Between a robot wrist's fixed housing and the clamp that turns in front of it, a 3.5 mm wide gap is open all round. This part fills the gap, to keep out chips and fingertips, and turns with the clamp. Taking the housing's front face as z = 0, the clamp's rear face is at z = 3.5 mm and is Ø89; a plain Ø63 neck runs between them. The housing is Ø90. The neck ends in a Ø71 rim, over which the part has to pass, and it must not rub on the housing at up to 30 rpm. It meets coolant splashes and oil mist. Make 120 a year.

A flat ring of NBR can be stretched over the Ø71 rim and then grips the neck without glue or screws. Its free bore is Ø61, so on the Ø63 neck it stays stretched by 3% and turns with it. Passing the rim takes a stretch of 16%, which the rubber bears.

The ring is 3 mm thick. Lying against the clamp, it leaves 0.5 mm to the housing, so it does not rub and a fingertip cannot enter. Its free outside is Ø89, like the clamp, and grows to about Ø90 when fitted.

It is laser cut from 3 mm sheet, which needs no mould for 120 pieces a year. EPDM stands water and weather but swells in mineral oil, which is in the mist and in most cutting coolants. It can gain more than half its volume there. At 10% a band is 3% larger all over, so its free bore is Ø63 and it no longer grips the neck; at 60% it is also 17% thicker, which fills the 0.5 mm, and it rubs on the housing. In steady oil mist an EPDM band would need replacing from time to time, and the next link has to come off for that. The band is therefore NBR, which stands both oil and coolant, in a grade that gains no more than 5% in them. At 5% its free bore is Ø62 and it is 3.05 mm thick, so it still grips the neck and stays 0.45 mm clear of the housing. Stretched NBR cracks sooner than EPDM in ozone and sunlight, so the band is checked for cracks when the arm is serviced.

The part in CadQuery (millimetres):

```python
"""Joint band, cut from oil-proof NBR sheet and drawn flat with its free sizes. z = 0 is the face that lies against the clamp; fitted, the band fills z = 0.5 to 3.5 in front of the housing."""

import cadquery as cq

NECK = 63
CLAMP = 89
BAND_STRETCH = 2  # the dust band is stretched over the flange's neck, but drawn with its free bore
BORE = NECK - BAND_STRETCH
WIDTH = 3

result = cq.Workplane("XY").circle(CLAMP / 2).circle(BORE / 2).extrude(WIDTH)
```
